The turret turns a tool changer's arm shaft while letting it slide 115 mm, and is itself turned by a cam through six radial rollers, 60° apart, with 12 mm studs 13 mm long and their working middle 39.5 mm off the axis. With the rollers' plane as datum, the cam's rim comes within 34.5 mm of the axis there; a lip seal for a 65 mm shaft sits at 75 to 85 mm, two 32011 taper bearings (bore 55) at 88 to 111 and 153 to 176 mm, and an M55 x 2 lock nut, 16 mm wide, follows. The arm shaft has six 7 mm splines, 33.9 mm outside and 27.8 mm over the corners of the flat roots between them, always present from 8 mm before the datum to 206 mm behind it; torque is 131 N m running and 215 N m at rest, and 300 turrets are needed a year.

Near the cam only 34.5 mm of radius is free, so the head is 66 mm across, 1.5 mm clear. Each roller stud is pressed into a radial 12 mm hole against a flat and locked by an M6 set screw from the end face; it stops 1 mm short of the bore.

Only 80 mm of the bore has splines, placed near the rollers; elsewhere it is opened to 36 mm. At 215 N m the flanks carry 13.9 kN over 6 x 80 x 2.95 mm, about 10 MPa, low enough for sliding.

The outside steps from 64.96 mm for the seal to 55.02 mm for the bearings. The shoulder between them stops the first cone, and the lock nut sets the preload. 42CrMo4 bar is turned, broached, hardened and ground, giving strength for the stud seats and wear resistance in the splines.

CAD program (OpenSCAD, mm):

```openscad
// Turret. z = 0 is the end face at the rollers; their plane, the datum, lies at z = 16.

$fn = 192;
EPS = 0.01;

EDGE = 0.5;
SHAFT_EDGE = 1.25;
SPLINES = 6;
SPLINE_D = 34;
SPLINE_W = 7;
ROLLER_SEAT = 32;
ROLLER_AT = 16;
STUD_D = 12;
STUD_DEEP = 16;
STUD_FACE = 16;
STATIONS = [6, 30];  // rollers, and the first one's angle
SET_SCREWS = bolt_circle(51, STATIONS[0], STATIONS[1]);
TURRET = [[66, 40], [64.96, 64], [55.02, 85], [55, 23]];
TURRET_BORE = [[36, 26], [28, 80], [36, 106]];
TURRET_THREAD = [55, 2, 21];
TURRET_NECK = [52, long(TURRET) - TURRET_THREAD[2] - 2, 4];  // diameter, middle, width

function bolt_circle(d, count, start = 0) =
    [for (k = [0 : count - 1]) let (a = start + 360 * k / count) d / 2 * [cos(a), sin(a)]];

// Turned pieces are lists of steps [diameter, length], from z = 0 up.
// Length of the first n steps, or of them all.
function long(steps, n = undef) =
    let (count = is_undef(n) ? len(steps) : n)
    count == 0 ? 0 : steps[count - 1][1] + long(steps, count - 1);

// Corners [r, z] of a stepped shaft or bore, its outside edges chamfered.
function outline(steps, bore = false, edge = EDGE) =
    let (side = bore ? -1 : 1, last = len(steps) - 1)
    [for (k = [0 : last])
        let (
            d = steps[k][0],
            z = long(steps, k),
            top = z + steps[k][1],
            before = k == 0 || side * (d - steps[k - 1][0]) > 2.4 * edge,
            after = k == last || side * (d - steps[k + 1][0]) > 2.4 * edge
        )
        each concat(
            before ? [[d / 2 - side * edge, z], [d / 2, z + edge]] : [[d / 2, z]],
            after ? [[d / 2, top - edge], [d / 2 - side * edge, top]] : [[d / 2, top]]
        )];

module turned(steps, bore, edge = EDGE) {
    inside = outline(bore, bore = true);
    rotate_extrude()
        polygon(concat(
            outline(steps, edge = edge),
            [for (i = [len(inside) - 1 : -1 : 0]) inside[i]]
        ));
}

module groove(root, z, width, outer = 200) {
    translate([0, 0, z])
        linear_extrude(height = width, center = true)
            difference() {
                circle(d = outer);
                circle(d = root);
            }
}

// Hole down from z = 0.
module bored(d, depth) {
    translate([0, 0, -depth])
        cylinder(d = d, h = depth + EPS);
}

module spline_bore() {
    intersection() {
        for (k = [0 : SPLINES - 1])
            rotate(360 * k / SPLINES)
                translate([SPLINE_D / 2, 0])
                    square([SPLINE_D, SPLINE_W], center = true);
        circle(d = SPLINE_D);
    }
}

module turret() {
    difference() {
        turned(TURRET, TURRET_BORE, SHAFT_EDGE);
        groove(TURRET_NECK[0], TURRET_NECK[1], TURRET_NECK[2]);
        translate([0, 0, -EPS])
            linear_extrude(height = long(TURRET) + 2 * EPS)
                spline_bore();
        for (k = [0 : STATIONS[0] - 1])
            rotate(STATIONS[1] + 360 * k / STATIONS[0])
                translate([ROLLER_SEAT, 0, ROLLER_AT])
                    rotate([0, 90, 0]) {
                        bored(STUD_D, STUD_DEEP);
                        cylinder(d = STUD_FACE, h = 2);
                    }
        rotate([180, 0, 0])
            for (p = SET_SCREWS)
                translate([p[0], p[1], 0])
                    bored(6, ROLLER_AT);
    }
}

turret();
```
